On each side of a quadcopter's camera cage, two upright carbon plates are clamped together by two M3 screws, with a gap of 2.5 mm between them. At each of these four screws something must keep that gap. It must also stay on the outer plate by itself when the cage is apart, because nobody can hold two loose rings, a plate and a driver at once.

The outer plate is 2.5 mm thick, with a reamed 4.2 mm H7 hole at each place and at least 4 mm of carbon round the hole's centre. The inner plate has a 3.2 mm hole on the same axis, with at least 3.7 mm of carbon round its centre. The screw clamps with about 1 kN, and a washer bears on the outer plate's far face. Outdoor use. We need 1,600 a year.

A plain ring would fall off, so I add a stub that presses into the plate's hole. The stub is 4.23 mm, 0.03 mm tight in 4.2. Much more would crush it, since only 0.5 mm of wall is left round the 3.2 mm screw hole. The press need only hold until the screw takes over. A 0.2 mm chamfer starts it.

The stub is 2.2 mm long in a 2.5 mm plate. It ends 0.3 mm below the far face, so the washer clamps carbon and not the stub. The flange fills the 2.5 mm gap. At 8 mm across it stays within the carbon round the hole, and it spreads 1 kN over about 36 mm² of the outer plate, 27 MPa. It can overhang the inner plate's edge by 0.3 mm, but at least 35 mm² still bears there, at 29 MPa.

It is turned from 6061 bar in one chucking, which keeps stub and bore true to each other, and anodised, since it touches carbon in the damp.

CAD program (FreeCAD, mm):

```python
"""Spacer."""

import FreeCAD as App
import Part
from FreeCAD import Vector

M3_CLEAR = 3.2
SPACER_T = 2.5
SPACER_D = 8
STUB_HOLE, STUB_L, STUB_PRESS = 4.2, 2.2, 0.03  # each spacer is pressed into a reamed hole of its outer plate
STUB_D = STUB_HOLE + STUB_PRESS
BUSH_LEAD = 0.2
d = STUB_D
length = STUB_L
flange_d = SPACER_D
flange_t = SPACER_T
bore = M3_CLEAR

stub = Part.makeCylinder(d / 2, length)
stub = stub.makeChamfer(BUSH_LEAD, [e for e in stub.Edges if e.CenterOfMass.z < 0.01])
flange = Part.makeCylinder(flange_d / 2, flange_t, Vector(0, 0, length))
hole = Part.makeCylinder(bore / 2, length + flange_t + 2, Vector(0, 0, -1))

result = stub.fuse(flange).removeSplitter().cut(hole)
Part.show(result)
```
